- Upper half of a piston that liquid drives down a glass column. It guides the piston and stores its coiled hose.
- Datum: the face where it rests on the distributor below, which has a 136 mm nose and a central boss, 20 mm across, rising 8.8 mm.
- A sealing ring with a 136.4 mm bore surrounds the joint; its upper stop is at 3.4 mm. Below that stop, a 2.5 mm O-ring presses the ring outward.
- A steel hub, 27 mm across flats, clamps down at 9 mm, over an O-ring of 20 × 1.5 round the boss.
- Glass bore: 140 ± 0.1 mm.
- Parked, it stops on the lid's rim at 29 mm, 136.8 mm inside. At 8 bar that takes 12.3 kN. Driving liquid arrives outside the body and must get inside.
- The hose is 4.8 mm thick and coils to 113 mm. It must not be caught on the rim.
- 2 to 30 °C; salt, sodium hydroxide, ethanol.
- 100 a year.

The rim decides the material. It must be too narrow for a 4.8 mm hose to lie on, yet stop 12.3 kN against the lid. I make it 1.4 mm wide, 1.1 mm after its chamfer. That is 477 mm² and 26 MPa, which PEEK bears easily.

PEEK also keeps its size: 139.6 mm × 28 °C × 0.00005 = 0.20 mm between cold room and laboratory. So the skirt can be 139.6 mm, close enough to guide in the 140 mm bore. It is 25.6 mm long.

Inside, a cup widens from 118 mm at the floor to 136.8 mm at the rim, matching the lid. Its sloping wall gathers the coil as the piston comes up.

Two 4 mm windows through the skirt let driving liquid into the cup while the rim is closed on the lid.

Below the skirt, a 132.2 mm nose squeezes the O-ring by 16% inside the sealing ring. A 20.2 mm hole passes the boss, and a seat of 24 × 1.2 mm takes the hub's O-ring. All of it is turned; only the windows are drilled.

The model, in build123d:

```python
"""Adapter body. z = 0 is the underside of the distributor, 8 mm below the datum face."""

from build123d import *

ARRIS = 0.3
PORT_SEAT_H = 1.2
DISC_PLAY = 0.2
ADAPTER_D, ADAPTER_H, CUP_FLOOR, WINDOW_D, WINDOW_Z = 139.6, 37, 17, 4, 32.5
CUP_D, CUP_MOUTH = 118, 136.8  # cup and lid are funnels that gather the coil, with rims too narrow for it to lie on
DISTRIBUTOR_T = 8
NOSE_ROOT = 132.2
NOSE_GROOVE_W = 3.4
SOCKET_D = 20
HUB_SEAT_D = 24
NOSE_Z = DISTRIBUTOR_T + NOSE_GROOVE_W
CUT = Mode.SUBTRACT
FLIP = Rot(180, 0, 0)
FORWARD = Rot(90, 0, 0)


class Round(BasePartObject):
    """A cylinder or ring of diameter d on the z axis, from z0 up to z1."""

    def __init__(self, d, z0, z1, bore=0, mode=Mode.ADD):
        with BuildPart() as p:
            with BuildSketch(Plane.XY.offset(z0)):
                Circle(d / 2)
                if bore:
                    Circle(bore / 2, mode=CUT)
            extrude(amount=z1 - z0)
        super().__init__(p.part, mode=mode)


def rims(p, d, *heights):
    """The round edges of diameter d at these heights."""
    return [e for e in p.edges().filter_by(GeomType.CIRCLE) if abs(2 * e.radius - d) < 0.001 and any(abs(e.arc_center.Z - z) < 0.001 for z in heights)]


def cone(foot, top, length):
    with BuildPart() as p:
        Cone(foot / 2, top / 2, length, align=(Align.CENTER, Align.CENTER, Align.MIN))
    return p.part


with BuildPart() as p:
    Round(NOSE_ROOT, DISTRIBUTOR_T, NOSE_Z)
    Round(ADAPTER_D, NOSE_Z, ADAPTER_H)
    chamfer(rims(p, ADAPTER_D, ADAPTER_H), ARRIS)
    add(Pos(Z=ADAPTER_H) * FLIP * cone(CUP_MOUTH, CUP_D, ADAPTER_H - CUP_FLOOR), mode=CUT)
    with Locations((0, 0, CUP_FLOOR)):
        CounterBoreHole((SOCKET_D + DISC_PLAY) / 2, HUB_SEAT_D / 2, PORT_SEAT_H)
    with Locations(Pos(Z=WINDOW_Z) * FORWARD):
        Hole(WINDOW_D / 2)  # lets hydraulic liquid into the cup

result = p.part
```
